Grips the work in a three-jaw welding chuck; 1,800 a year.

- Positions are radii from the chuck's axis with the jaws closed. All three jaws move 55 mm outward.
- Work: outside diameters of 90 to 170 mm and 330 to 360 mm, bores of 165 to 230 mm, without changing or turning the jaws.
- Seat: a flat base jaw 19.9 mm wide, from 46 to 140 mm. It has M8 threads, 13 mm deep, at 87 and 109 mm, and a cross rib 7.9 mm wide and 2.5 mm high at 98 mm.
- Grip: 2 kN a jaw, at worst at the top of a grip face.
- With the chuck upright, the bench is 288 mm from the axis.
- Hot work, spatter, rough tube surfaces.

Three grip faces cover the range. The nose at 40 mm takes outside diameters of 80 to 190 mm. Its back at 73 mm takes bores of 146 to 256 mm. A horn at 147 mm takes rings of 294 to 404 mm outside; a solid disc would meet the nose, which is as high. The jaw ends at 168 mm, or 223 mm fully out, well clear of the bench.

Nose and horn are 35 mm high. The floor between them is 14 mm, which sinks the M8 heads by 8.5 mm and leaves 5.5 mm under them. An 8 mm groove fits the base jaw's rib, so the rib takes the push.

The weakest section runs through the inner screw's counterbore. With 2 kN at full height it sees at most about 280 N/mm².

I mill it from 16MnCr5 and case-harden it, so that the grip faces resist hot, rough work while the core stays tough. Three shallow grooves across each face help it bite.

CAD program (FreeCAD, mm):

```python
"""Top jaw."""

import FreeCAD as App
import Part
from FreeCAD import Vector

CLEAR = {3: 3.4, 4: 4.5, 5: 5.5, 6: 6.6, 8: 9}
COUNTERBORE = {5: 9.5, 6: 11, 8: 14}
JAW_W = 20
JAW_PLAY = 0.1
JAW_NOSE, JAW_STEP, JAW_HORN, JAW_TAIL = 40, 73, 147, 168
JAW_LOW, JAW_HIGH, JAW_BEVEL, JAW_COUNTERBORE = 14, 35, 4, 8.5
JAW_SCREWS = (87, 109)
TENON_W, TENON_H = 8, 3
SERRATION_W, SERRATION_DEPTH, SERRATION_Z = 1.5, 0.8, (19, 24, 29)


def rod(diameter, x, z0, z1):
    return Part.makeCylinder(diameter / 2, abs(z1 - z0), Vector(x, 0, min(z0, z1)))


def block(x0, x1, y0, y1, z0, z1):
    return Part.makeBox(abs(x1 - x0), abs(y1 - y0), abs(z1 - z0),
                        Vector(min(x0, x1), min(y0, y1), min(z0, z1)))


JAW_MIDDLE = sum(JAW_SCREWS) / 2
GRIP_FACES = ((JAW_NOSE, -1), (JAW_STEP, 1), (JAW_HORN, -1))  # place, and the way that each looks

width = JAW_W - JAW_PLAY
outline = [(JAW_NOSE, 0), (JAW_TAIL, 0), (JAW_TAIL, JAW_HIGH), (JAW_HORN, JAW_HIGH), (JAW_HORN, JAW_LOW),
           (JAW_STEP, JAW_LOW), (JAW_STEP, JAW_HIGH), (JAW_NOSE, JAW_HIGH), (JAW_NOSE, 0)]
profile = Part.makePolygon([Vector(x, -width / 2, z) for x, z in outline])
jaw = Part.Face(profile).extrude(Vector(0, width, 0))

nose_edges = [e for e in jaw.Edges
              if abs(e.CenterOfMass.x - JAW_NOSE) < 0.01 and abs(e.CenterOfMass.y) > 1]
jaw = jaw.makeChamfer(JAW_BEVEL, nose_edges)

jaw = jaw.cut(block(JAW_MIDDLE - TENON_W / 2, JAW_MIDDLE + TENON_W / 2, -JAW_W, JAW_W, 0, TENON_H))
for x, way in GRIP_FACES:
    for z in SERRATION_Z:
        jaw = jaw.cut(block(x, x - way * SERRATION_DEPTH, -JAW_W, JAW_W, z, z + SERRATION_W))
for x in JAW_SCREWS:
    jaw = jaw.cut(rod(CLEAR[8], x, 0, JAW_LOW))
    jaw = jaw.cut(rod(COUNTERBORE[8], x, JAW_LOW - JAW_COUNTERBORE, JAW_LOW))

result = jaw.removeSplitter()
Part.show(result)
```
